- Job: the rear third of the lower ring on a round, welded motion platform. It ties the ribs' feet together and carries the yaw cylinder's joint.
- Datum: platform centre; angles count from one end of the 120° segment.
- Above it: a rim with its outside at R 1,380, 12 mm thick; beams that stand from R 1,130 outward; three gussets outside the rim at 60°, the outer two offset 115 mm, reaching R 1,560.
- Below it: a joint pad at 60°, from R 1,270 to R 1,570 and 260 mm wide.
- Both ends butt against neighbouring segments.
- A sensor box sits on top at 60°, R 1,150, with M5 screws 75 mm to either side. Its lead clip has an M5 screw at R 1,110, 140 mm to the side.
- Load: 236 kN either way, tangential, 160 mm below the ring.
- Indoors, painted. Four a year.

The pull acts below the ring and tries to twist it, so the pad needs plate over its whole area and a direct path into the gussets. I make ring segment and ear in one piece from 20 mm S355. A seam between them would lie in that path.

The ear is 280 mm wide and ends at R 1,580, 10 mm past the pad at its end and on each side. An ear of the pad's own width and reach would leave no ledge for the pad's fillet weld along the ear's end and 186 mm of each side, which is 632 mm of the pad's 1,120 mm outline. The ring runs from R 1,080 to R 1,390. That leaves 10 mm outside the rim for a fillet weld and 50 mm inside the beams' feet.

Laser cutting suits four pieces a year and gives the arcs without tooling. The two end faces are cut square, and the welder bevels them by hand so that the butt seams go right through. The model still has these faces square, without the bevels. All other upper and lower edges are broken 0.4 mm, as hands and paint meet them. Three M5 threads go right through the plate and take the sensor box and the clip.

CAD program (CadQuery, mm):

```python
"""Rear flange."""

import cadquery as cq

EDGE_BREAK = 0.4
FLANGE_T, FLANGE_R, FLANGE_INNER_R, FLANGE_SPAN = 20, 1390, 1080, 120
EAR_R = 1570  # where the joint pad ends
PAD_LEDGE = 10  # the ear reaches this far past the pad's end and sides, for the pad's fillet weld
TILT_BOX_R = 1150
TILT_BOX_SCREWS = [(0, -75), (0, 75)]
TILT_BOX_SCREW_D = 5
LEAD_CLIP_AT = (-40, 140)
SEAT_L = 300
SEAT_W = 260


TILT_BOX_HOLES = (
    cq.Workplane("XY")
    .transformed(rotate=(0, 0, FLANGE_SPAN / 2))
    .center(TILT_BOX_R, 0)
    .pushPoints(TILT_BOX_SCREWS + [LEAD_CLIP_AT])
    .circle(TILT_BOX_SCREW_D / 2)
    .extrude(FLANGE_T)
)


def flange_segment(ear_at, holes):
    """A third of the lower flange, with the ear that carries a cylinder's clevis."""
    ear_l = SEAT_L + PAD_LEDGE
    ear = (
        cq.Workplane("XY")
        .transformed(rotate=(0, 0, ear_at))
        .center(EAR_R + PAD_LEDGE - ear_l / 2, 0)
        .rect(ear_l, SEAT_W + 2 * PAD_LEDGE)
        .extrude(FLANGE_T)
    )
    return (
        cq.Workplane("XZ")
        .moveTo(FLANGE_INNER_R, 0)
        .rect(FLANGE_R - FLANGE_INNER_R, FLANGE_T, centered=False)
        .revolve(FLANGE_SPAN, (0, 0, 0), (0, 1, 0))
        .union(ear)
        # the seams to the next segments stay sharp
        .edges("not |Z")
        .filter(lambda edge: edge.geomType() == "CIRCLE" or edge.Center().Length > FLANGE_R)
        .chamfer(EDGE_BREAK)
        .cut(holes)
    )


result = flange_segment(FLANGE_SPAN / 2, TILT_BOX_HOLES)
```
